The tray table's bed on a gantry loader rests on the front and rear top rails of a welded base, through one support at each. From the support's centre, two bed bars 44.45 mm wide lie across it at x ±142 mm, each with two M6 threads in its underside 28 mm apart. The rail below is 88.9 mm wide and has M6 threads at x ±184 mm, placed only to welding accuracy. A deck sheet 2.3 mm thick covers the rail from 32 mm inward of its centre and must stay clear of the bars. At the rear, post pads leave 404 mm of length. Each support carries up to 1 kN down and 1.1 kN front to back. That makes 120 a year, painted or otherwise protected from coolant.

A flat strap lies fully on the rail, so it works in compression and needs no depth for bending. I laser-cut it from 9.53 mm S235, then drill, countersink and paint it.

At 400 x 56 mm it fits between the post pads with 2 mm each end, and stays 4 mm clear of the deck's edge. Its thickness lifts the bars 7 mm above the deck.

The four bar screws come from below. Their heads are countersunk, because the strap must sit flat on the rail.

The two rail bolts are outside the bars, where a key reaches them from above. Their holes are 7.5 mm for M6, which takes up 0.75 mm of welding error each way. Clamped at about 9 kN each, the bolts hold 2 x 9 x 0.15 = 2.7 kN by friction, against 1.1 kN.

CAD program (CadQuery, mm):

```python
"""Bed foot."""

import cadquery as cq

BED_FOOT_T = 9.53
CLEAR = {3: 3.4, 4: 4.5, 5: 5.5, 6: 6.6, 8: 9, 12: 14}
SUNK_HEAD = {3: (6.72, 2), 4: (8.96, 2.5), 6: (13.44, 4)}  # ISO 10642: head, key
LOOSE_HOLE = 7.5  # for M6: takes up welding tolerance

BAR_X = 142
STRAP_L, STRAP_W, STRAP_BOLT_X, STRAP_PITCH = 400, 56, 184, 28
BED_BOLTS = [(-STRAP_BOLT_X, 0), (STRAP_BOLT_X, 0)]


def strap(length, t):
    return (
        cq.Workplane("XY")
        .box(length, STRAP_W, t, centered=(True, True, False))
        .edges("|Z")
        .fillet(4)
        .faces("<Z")
        .workplane(origin=(0, 0, 0))
        .rarray(2 * BAR_X, STRAP_PITCH, 2, 2)
        .cskHole(CLEAR[6], SUNK_HEAD[6][0], 90)
    )


foot = (
    strap(STRAP_L, BED_FOOT_T)
    .faces("<Z")
    .workplane(origin=(0, 0, 0))
    .pushPoints(BED_BOLTS)
    .hole(LOOSE_HOLE)
)

result = foot
```
